- Carries the magnet ring of a robot joint's motor and turns the gearbox's input shaft. Nine per robot, 360 a year.
- Datum: the magnet ring's rear face; plus is toward the output.
- Magnet ring: bore 65 mm, from 0 to +20, bonded.
- Input shaft: 10 mm at its end, which lies at −0.5, with a round key 3 × 6 half sunk in it, from −2 to +4.
- The shaft's bearing has its inner ring's rear face at +4. That ring must be held against the shaft's collar.
- Fixed parts inside the magnet ring: a bearing seat of 26 mm diameter that ends at +4, and a gear case of 54 mm from +11 on, which widens to 76 mm at +21.
- Behind: a code disc, bore 16, outside 30, 2 thick, which turns with the rotor. A circuit board lies at −5.
- The motor's fixed windings begin at 38.8 mm radius.
- Torque 2.55 N·m lasting, 4.5 peak, at 2,340 rpm.

The gear case stands inside the magnet ring, so the hub has to be a cup that reaches over it. I turn it from 7075 bar, with the seats of magnet ring and shaft in one chucking so that they run true to each other.

The cup's wall is about 1.2 mm. Its inside of 62.6 mm clears the 54 mm gear case by 4.3 all round. A 1.6 mm rim behind locates the magnet ring and stays 4.3 mm inside the windings.

In the middle a 15 mm boss stands 1 mm proud of the web. It presses on the bearing's inner ring and keeps the web off the fixed seat. A 2 mm spigot behind centres the code disc, which then runs 1.4 mm off the board.

The key's groove goes right through the bore. At peak torque the key carries 4.5 / 0.005 = 900 N. On about 6 mm² of aluminium, where shaft and hub overlap, that is 150 MPa, well under the alloy's yield, even without the bond.

The part in CadQuery (millimetres):

```python
"""Large rotor hub. z = 0 is the joint module's mounting face; the brief's datum, the magnet ring's rear face, lies at z = -52."""

import cadquery as cq

LENGTH = 66  # mounting face to rear face
MOTOR = (100, 16, 5, 75, 65)  # stator diameter, stack, end winding, stator bore, rotor bore
MAGNET_OVERHANG, ROTOR_TAIL = 0.5, 3.5  # of the rotor before and behind the stack; the end winding stays 1.5 or more off the board's screws
ROTOR_ROOM = 5  # rotor to driver board
HUB_WEB, HUB_WALL, HUB_BACK, HUB_BOSS = 3, 1.2, 1.6, 15  # rotor hub
SUN_END = 10
KEY_D = 3  # round key, half in the sun shaft and half in the rotor hub
CODE_DISC = (16, 30, 2)
COVER_HEIGHT = 9
BOND = 0.05
CHAMFER = 0.4
FAR = 400  # beyond any piece

rotor_end = LENGTH - COVER_HEIGHT - ROTOR_ROOM  # Depth of the rotor's rear face.
stack_front = rotor_end - ROTOR_TAIL - MOTOR[1]  # Depth of the stator's shoulder.
bearing_rear = HUB_WEB + 1 - rotor_end  # Where the rotor's hub meets its bearing.

seat, rear, front, back = (MOTOR[4] - BOND) / 2, -rotor_end, MAGNET_OVERHANG - stack_front, -rotor_end - HUB_BACK
spigot, bore, cup, web, boss = (CODE_DISC[0] - BOND) / 2, SUN_END / 2, MOTOR[4] / 2 - HUB_WALL, HUB_WEB - rotor_end, bearing_rear

part = (
    cq.Workplane("XZ")
    .polyline([
        (cup, front), (seat - CHAMFER, front), (seat, front - CHAMFER), (seat, rear), (seat + 2, rear), (seat + 2, back),
        (spigot, back), (spigot, back - CODE_DISC[2]), (bore, back - CODE_DISC[2]), (bore, boss - CHAMFER),
        (bore + CHAMFER, boss), (HUB_BOSS / 2, boss), (HUB_BOSS / 2, web), (cup, web),
    ])
    .close()
    .revolve(360, (0, 0, 0), (0, 1, 0))
)
key_seat = cq.Workplane("XY", origin=(SUN_END / 2, 0, boss)).circle((KEY_D + BOND) / 2).extrude(-FAR)

result = part.cut(key_seat)
```
